Telescopic struts run beside the knees and elbows of a wearable frame. They only slide along with the limb, and must not push or hold it. This is the outer tube.

- Between the eyes the strut works from 256 to 398 mm at a knee, and from 250 to 303 at an elbow.
- The upper plug's shoulder lies 26 from the upper eye. Both end plugs have M21 x 1 threads that reach 10 into the tube, and heads of 25 diameter.
- The piston is 19.6 in diameter. Its faces lie 194 and 209 from the lower eye.
- The piston must stay 5 clear of either plug, because the hinges have their own stops.
- At the elbows a fairing with a bore of 25.2 is glued over the tube, from 24 to 212 from the upper eye. Two grooves in its bore, 28 in diameter and 6 wide, lie 41 and 204 from that eye and lead to the fairing's open side.
- Indoor use, in view; 20 a year.

The longest setting fixes the length. At 398 the piston's lower face lies 204 from the upper eye. With 5 to spare and 10 of plug thread, the tube must end at 219. It starts at 26, so it is 193 long. At the elbow's shortest, 250, the piston still stops 5 short of the upper plug.

The outside is 25, flush with the plugs and free to enter the fairing. A bore of 20 leaves the piston 0.2 all round and a wall of 2.5. Each end is threaded M21 x 1 for 12, which lets the plug's 10 run in fully and leaves 2 mm of wall.

A closed tube would act as an air spring. A 2 mm vent 15 from each end, just beyond the plug, lets it breathe. That puts the vents 41 and 204 from the upper eye, where they open into the fairing's grooves.

It is turned from 6061-T6 and anodised black: light, and clean to thread.

The part in FreeCAD (millimetres):

```python
"""Strut barrel. z = 0 is its lower end, 219 from the upper eye, and z runs up toward that eye."""

import FreeCAD as App
import Part
from FreeCAD import Vector

BARREL_D = 25
BARREL_BORE = 20
BARREL_THREAD = 21
EYE_TO_FACE, STRUT_MOUTH, PLUG_HEAD, PLUG_THREAD, TOP_PLUG_HEAD = 17, 223, 4, 10, 9
VENT_D = 2
SIDEWAYS = Vector(1, 0, 0)


def ring(bore, d, z0, z1):
    outer = Part.makeCylinder(d / 2, z1 - z0, Vector(0, 0, z0))
    return outer.cut(Part.makeCylinder(bore / 2, z1 - z0, Vector(0, 0, z0)))


BARREL_LONG = STRUT_MOUTH - EYE_TO_FACE - TOP_PLUG_HEAD - PLUG_HEAD
VENTS = [PLUG_THREAD + 5, BARREL_LONG - PLUG_THREAD - 5]

barrel = ring(BARREL_BORE, BARREL_D, 0, BARREL_LONG)
for z in (0, BARREL_LONG - PLUG_THREAD - 2):
    barrel = barrel.cut(Part.makeCylinder(BARREL_THREAD / 2, PLUG_THREAD + 2, Vector(0, 0, z)))
for z in VENTS:
    barrel = barrel.cut(Part.makeCylinder(VENT_D / 2, BARREL_D, Vector(0, 0, z), SIDEWAYS))

result = barrel.removeSplitter()
Part.show(result)
```
